We need the piece that lets a suction pool cleaner cling to floor and walls and ride over coved corners. Suction from the head should hold it down with about 40 N at well under 1 kPa.

Heights are from the pool floor, radii from the foot's vertical axis. It turns freely round the foot's neck, 102 mm across, in a groove from 8.7 to 12.5 mm high. Below the groove is a soft sole 124 mm across; above it, two lugs reach out to radius 68. Water must get underneath, and on to slots 7 mm high in the sole.

The head carries a weight that sweeps round above. Out to radius 170, stay below 15 mm. The carton allows 500 mm across. It lives in sun and chlorinated water and rubs on plaster and liner. 30,000 a year.

It has to seal on uneven surfaces yet slide, so it is injection moulded in TPU with a web of only 1.8 mm. The flat skirt is unbroken out to radius 166 apart from its holes. Over that circle, 40 N needs about 0.5 kPa.

Beyond it, 36 tongues reach to radius 199 and can bend one by one. Each carries a fin whose outer edge climbs at 45 degrees, to lift the disc over a corner. The fins taper from 2.4 mm at the foot, which lets them leave the mould, and bring the disc to 441 mm across.

The hub ring is thicker, 3.2 mm, and has 0.3 mm of play above and below in the groove. Its 103.2 mm bore must stretch by about a fifth to pass the sole, which TPU allows. From the ring the web slopes down to the floor, leaving room for water beneath. Twelve holes of 5.5 and 9 mm, at radii 100 and 85, let that water in: about 520 mm² in all. Eighteen more of 5.5 and 6 mm, about 480 mm², lie on a flat floor or almost, and open only where the floor is uneven.

CAD program (build123d, mm):

```python
"""Finned disc."""

import math
from build123d import *

disc_play = 0.6
disc_web = 1.8
disc_hub_r, disc_hub_z = 68, (9, 12.2)
disc_dome = [(97, 7.4), (104, 5), (116, 2.5), (130, disc_web)]
fin_count, fin_foot_t, fin_top_t = 36, 2.4, 1.5
notch_r, tongue_r, tongue_root_w, tongue_tip_w = 166, 199, 26, 8
fin_edge = [(tongue_r, 0.6), (221, 23), (218.5, 28), (160, 1)]
hole_groups = 6
disc_holes = [(100, 0, 5.5), (125, 0, 5.5), (151, 10, 6), (151, -10, 6), (85, 30, 9)]  # radius, angle, diameter
neck_r = 51
sole_r = 62


def inset_points(points, inset):
    """The corners of a closed line, moved inward."""
    ring = [Vector(*p) for p in points]
    turn = math.copysign(1, sum(a.cross(b).Z for a, b in zip(ring, ring[1:] + ring[:1])))
    moved = []
    for before, here, after in zip(ring[-1:] + ring, ring, ring[1:] + ring[:1]):
        m, n = (Vector(0, 0, turn).cross(way.normalized()) for way in (here - before, after - here))
        moved.append(here + (m + n) * (inset / (1 + m.dot(n))))
    return moved


def outline(*runs, inset=0, on=Plane.XZ):
    """A face bounded by corners (tuples) and smooth runs (lists); one run alone closes on itself."""
    runs = [run if isinstance(run, list) else [run] for run in runs]
    points = list(dict.fromkeys(p for run in runs for p in run))
    place = dict(zip(points, inset_points(points, inset)))
    edges = [Edge.make_spline([place[p] for p in run], periodic=len(runs) == 1) for run in runs if len(run) > 1]
    if len(runs) > 1:
        edges += [Edge.make_line(place[a[-1]], place[b[0]]) for a, b in zip(runs, runs[1:] + runs[:1]) if a[-1] != b[0]]
    return on * Face(Wire(edges))


def both_sides(half):
    return half + [(x, -y) for x, y in reversed(half) if y]


low, high = disc_hub_z
underside = [(r, z - disc_web) for r, z in reversed(disc_dome)]
with BuildPart() as fin:
    with BuildSketch(Plane.XZ) as blade:
        Polygon(*fin_edge, align=None)
        fillet(blade.vertices().sort_by(Axis.Y)[-2:], 2.2)
    extrude(amount=fin_foot_t, both=True)
    extrude(outline((-fin_foot_t / 2, 0), (fin_foot_t / 2, 0), (fin_top_t / 2, 31), (-fin_top_t / 2, 31), on=Plane.YZ), 240, dir=(1, 0, 0), mode=Mode.INTERSECT)
with BuildPart() as disc:
    # Hub ring, dome, flat skirt
    revolve(outline((neck_r + disc_play, low), (sole_r + disc_play, low), (disc_hub_r + 1, high - 1 - disc_web), underside[::-1], (tongue_r + 5, 0), (tongue_r + 5, disc_web), disc_dome[::-1], (disc_hub_r + 1, high - 1), (disc_hub_r, high), (neck_r + disc_play + 0.1, high)), Axis.Z)
    with BuildSketch(Plane.XY.offset(-1)) as plan:
        Circle(notch_r)
        with PolarLocations(0, fin_count):
            Polygon(*both_sides([(tongue_r, tongue_tip_w / 2), (notch_r - 2, tongue_root_w / 2 + 0.5)])[::-1], align=None)
        fillet([v for v in plan.vertices() if math.hypot(v.X, v.Y) > tongue_r - 1], 3)
        for r, angle, d in disc_holes:
            with PolarLocations(r, hole_groups, angle):
                Circle(d / 2, mode=Mode.SUBTRACT)
    extrude(amount=high + 2, mode=Mode.INTERSECT)
    with PolarLocations(0, fin_count):
        add(fin.part)

result = disc.part
```
